A mobile robot has a bumper made from a springy steel band, 110 mm tall and 1.5 mm thick. Each end is screwed to a steel carrier, 6.35 mm thick. This part lies on the band under the screw heads and spreads their clamp.

- Datum: the band's mid-height, on the line of the screws, which is 15 mm from the band's end.
- Four M6 button-head screws, 12 mm long, at -37, -7, 13 and 45 mm.
- Load: about 200 N at each end of the band when it is pushed right in, with repeated bending beside the screws.
- The part must not reach past the band's edges or end. People brush against it.
- Indoors, scuffs and floor dirt. Two per machine, 600 a year.

Without a strip, the thin band would be held only under four screw heads and would bend round them. A flat strip makes one straight clamped edge. I laser it from 3.04 mm S235, twice the band's thickness, so that it bridges the widest gap of 32 mm between screws.

It is 20 mm wide, which keeps it 5 mm back from the band's end, and 107 mm tall, against the band's 110. It runs from -53 to 54 mm. The band's holes are 6.6 mm like the strip's, and each leaves 0.3 mm round the screw, so a strip flush with the band's upper edge could stand 0.6 mm past it. With its upper edge at 54 mm, it stays at least 0.4 mm below the band's. The holes are 6.6 mm on the given spacing. An M6 x 12 screw passes 4.6 mm of strip and band and still reaches through the carrier.

The corners have a 1.5 mm radius, and the piece is tumbled before powder coating. That takes the burr off edges that hands touch and helps the coating to hold there.

CAD program (CadQuery, mm):

```python
"""Band strip."""

import cadquery as cq

CLEAR = {3: 3.4, 4: 4.5, 5: 5.5, 6: 6.6, 8: 9, 10: 11, 12: 13, 16: 17}


def grid(xs, ys):
    return [(x, y) for x in xs for y in ys]


SHEET = 3.04
BAND_H = 110
STRIP_W = 20
STRIP_SCREWS = grid([0], (-37, -7, 13, 45))

strip = (
    cq.Workplane("XY")
    .center(0, 0.5)
    .rect(STRIP_W, BAND_H - 3)
    .extrude(SHEET)  # the play in the holes can lift it by 0.6
    .edges("|Z")
    .fillet(1.5)
)
strip = strip.cut(
    cq.Workplane("XY").pushPoints(STRIP_SCREWS).circle(CLEAR[6] / 2).extrude(SHEET)
)

result = strip
```
